For a 100 g racing quadcopter we need a propeller that turns anticlockwise seen from above and gives about 0.8 N standing at 30,000 rpm, and 1 N at most. It sits on a motor cap with a flat seat 8.4 mm across, the datum, from which a 1.5 mm shaft stands up 3.7 mm between two M2 threads, 5 mm apart and 2 mm deep; a guard ring leaves a bore of 52.8 mm, and a bracket below reaches 0.5 mm above the seat from about 21 mm radius outward. Speed rises to 42,000 rpm in fast flight, the motor's peak torque is 12.7 mN m, blades strike nets and floors, and 10,000 a year are wanted.

Blades that hit things should bend before they break, so the propeller is moulded whole in polycarbonate. A 50 mm disc leaves 1.4 mm to the guard. Four broad blades, up to 8.9 mm in chord, make the thrust in that small disc.

The blade angle falls from 36° at the root to 25° at the tip, since the tip moves faster. Thickness goes from 1.4 to 1.1 mm, and 0.6 mm fillets blend the blades into the hub.

The hub is 9.8 mm across, enough for two 3.8 mm screw heads, and 5 mm high, so M2 × 7 screws fill the 2 mm threads. They carry the torque: 12.7 / 5 = 2.5 N each. A blind bore, 4 mm deep, centres on the shaft. Two more blind holes at right angles to the screws core the hub evenly, so all blades fill alike.

At 42,000 rpm an even blade pulls on its root with 1,200 × 4,398² × (0.025² − 0.0049²) / 2 = 7 MPa. This one broadens outward, which makes it 8 MPa, or 54 N. Its mass also lies about 0.7 mm higher than its root, so the pull bends it down with 54 × 0.7 = 38 N mm. Of that, 38 × cos 35° = 31 N mm bends it the thin way, where the root's section modulus is about 1.2 mm³: 26 MPa. Together that is about 34 MPa, and less as the blade flexes flat, against about 60 for the material.

CAD program (CadQuery, mm):

```python
"""Propeller anticlockwise."""

import math
import cadquery as cq

CLEAR_D = 2.2
PROP_D, BLADES, HUB_D, HUB_H, PROP_SCREW_PITCH = 50, 4, 9.8, 5, 5
BLADE = [(3.5, 5.4, 36, 1.4, 2.5), (8, 6.8, 33, 1.2, 2.75), (13, 8.1, 30, 1.1, 3.05), (19, 8.9, 27, 1.1, 3.4), (25.5, 8, 25, 1.1, 3.7)]
AEROFOIL = [(0.02, 0.5), (0.1, 0.9), (0.3, 1), (0.6, 1), (0.85, 0.8)]
CAMBER, TRAILING_EDGE, ROOT_BLEND = 0.04, 0.3, 0.6
HUB_DRAFT = 0.6
PROP_BORE_D, PROP_BORE_MOUTH_D, PROP_BORE_DEPTH, HUB_CORE_DEPTH = 1.55, 2, 4, 3.6


def blade_point(row, behind, side=0.0):
    """A point of a blade's section, for a propeller that turns anticlockwise: on the camber line, or above it by that share of the thickness."""
    _, chord, angle, thickness, height = row
    along, above = chord * (0.5 - behind), 4 * CAMBER * chord * behind * (1 - behind) + side * thickness
    c, s = math.cos(math.radians(angle)), math.sin(math.radians(angle))
    return cq.Vector(along * c - above * s, along * s + above * c + height)


blade = cq.Workplane("YZ")
for row in BLADE:
    back, face = (
        [*[blade_point(row, behind, side * share / 2) for behind, share in AEROFOIL], blade_point(row, 1) + cq.Vector(0, side * TRAILING_EDGE / 2)]
        for side in (1, -1)
    )
    blade = (
        blade.copyWorkplane(cq.Workplane("YZ", origin=(row[0], 0, 0)))
        .spline([*reversed(back), blade_point(row, 0), *face])
        .close()
    )
blade = blade.loft().intersect(
    cq.Workplane("XY").cylinder(3 * HUB_H, PROP_D / 2).rotate((0, 0, 0), (0, 0, 1), 45)
)

propeller = (
    cq.Workplane("XY", origin=(0, 0, HUB_H / 2))
    .circle(HUB_D / 2)
    .extrude(HUB_H / 2, both=True, taper=HUB_DRAFT)
    .faces(">Z")
    .edges()
    .fillet(0.4)
    .rotate((0, 0, 0), (0, 0, 1), 45)
)
for i in range(BLADES):
    propeller = propeller.union(blade.rotate((0, 0, 0), (0, 0, 1), i * 360 / BLADES))
propeller = (
    propeller.edges("%BSPLINE")
    .filter(lambda e: math.hypot(e.positionAt(0.5).x, e.positionAt(0.5).y) < HUB_D / 2 + 0.01)
    .fillet(ROOT_BLEND)
)
propeller = (
    propeller.copyWorkplane(cq.Workplane("XY"))
    .rarray(PROP_SCREW_PITCH, 1, 2, 1)
    .circle(CLEAR_D / 2)
    .cutBlind(HUB_H)
)
# cored like the screw holes, so that all blades fill alike
propeller = (
    propeller.copyWorkplane(cq.Workplane("XY"))
    .rarray(1, PROP_SCREW_PITCH, 1, 2)
    .circle(CLEAR_D / 2)
    .cutBlind(HUB_CORE_DEPTH, taper=HUB_DRAFT)
)
# centres on the motor's 1.5 shaft
propeller = propeller.copyWorkplane(cq.Workplane("YX")).cskHole(PROP_BORE_D, PROP_BORE_MOUTH_D, 90, PROP_BORE_DEPTH)

result = propeller
```
